Half of an underwater vehicle's thrusters need a left-handed propeller, 1,000 a year, to balance the torque of the right-handed ones. It is driven at 3,600 rpm with 0.15 N m and should push about 15 N, as well astern as ahead, in a round duct whose bore is 72 mm at the blades. The motor's rotor is 28 mm across and runs back 26.5 mm from a flat end face, which has two M3 threads 16 mm apart for screws 8 mm long; everything runs flooded in salt water.

Thrust both ways asks for blades without camber, so each section is a symmetrical lens that works the same in either direction. Three blades reach 68 mm and leave 2 mm to the duct. Their slope falls from 0.44 near the hub to about 0.24 at the tip, which keeps the pitch close to 50 mm all along. Measured square to their faces, they thin from 2.1 mm near the hub to about 1.2 mm at the tip.

The hub is a cup 32.6 mm across that slips 18 mm over the rotor. Its bore tapers from 28.7 to 28.2 mm, which centres it and releases the mould's core. The 2.5 mm end wall takes the two screws and leaves them 5.5 mm of thread. Glass-filled nylon is stiff enough for thin blades, and moulding repeats their twist at no extra work.

The part in build123d (millimetres):

```python
"""Left propeller."""

import math
from build123d import *

SIDES = (-1, 1)  # either side of the axis
CLEAR = {2.5: 2.9, 3: 3.4, 4: 4.5, 5: 5.5, 6: 6.6, 8: 9}
RING_D = 28
PROP_SCREW_R = 8
PROP_D, PROP_HUB_D, PROP_HUB_L, PROP_END, BLADES = 68, 32.6, 18, 2.5, 3
BLADE_Z = -7
BLADE = [(9, 10, 0.55, 2.6), (17, 12, 0.44, 2.3), (26, 14, 0.3, 1.8), (35, 9, 0.23, 1.2)]  # radius, half width square to the axis, slope, thickness along the axis


def outline(corners, z=0):
    """A face through corners (x, y) or (x, y, radius)."""
    with BuildSketch() as sketch:
        Polygon(*[c[:2] for c in corners], align=None)
        for c in corners:
            if len(c) > 2 and c[2]:
                fillet(sketch.vertices().sort_by_distance((*c[:2], 0))[0], c[2])
    face = sketch.sketch.face()
    return Pos(0, 0, z) * (face if face.normal_at().Z > 0 else -face)


def turned(profile):
    """A round body about z from corners (r, z)."""
    with BuildPart() as body:
        revolve(Plane.XZ * outline(profile), axis=Axis.Z)
    return body.part


def pin(d, z0, z1, draft=0.5):
    """A round boss or core pin, d across at z0, that narrows toward z1."""
    return turned([(0, z0), (d / 2, z0), (d / 2 - abs(z1 - z0) * math.tan(math.radians(draft)), z1), (0, z1)])


PROP_SCREWS = [(s * PROP_SCREW_R, 0) for s in SIDES]


def blade(hand):
    sections = []
    for x, half, slope, thick in BLADE:
        with BuildSketch(Plane.YZ.offset(x)) as foil:
            with BuildLine():
                rise, land = hand * slope * half, 0.4
                ThreePointArc((-half, BLADE_Z - rise + land), (0, BLADE_Z + thick / 2), (half, BLADE_Z + rise + land))
                Line((half, BLADE_Z + rise + land), (half, BLADE_Z + rise - land))
                ThreePointArc((half, BLADE_Z + rise - land), (0, BLADE_Z - thick / 2), (-half, BLADE_Z - rise - land))
                Line((-half, BLADE_Z - rise - land), (-half, BLADE_Z - rise + land))
            make_face()
        sections.append(foil.sketch.wire())
    return Solid.make_loft(sections)


hand = -1

with BuildPart() as propeller:
    with PolarLocations(0, BLADES):
        add(blade(hand))
    Cylinder(PROP_D / 2, 4 * PROP_HUB_L, mode=Mode.INTERSECT)
    add(turned([(0, -PROP_HUB_L), (PROP_HUB_D / 2 - 0.16, -PROP_HUB_L), (PROP_HUB_D / 2, BLADE_Z), (PROP_HUB_D / 2 - 0.14, PROP_END, 2.2), (0, PROP_END)]))
    add(pin(RING_D + 0.7, -PROP_HUB_L, 0, 0.8), mode=Mode.SUBTRACT)
    with Locations(*PROP_SCREWS):
        Hole(CLEAR[3] / 2)

result = propeller.part
```
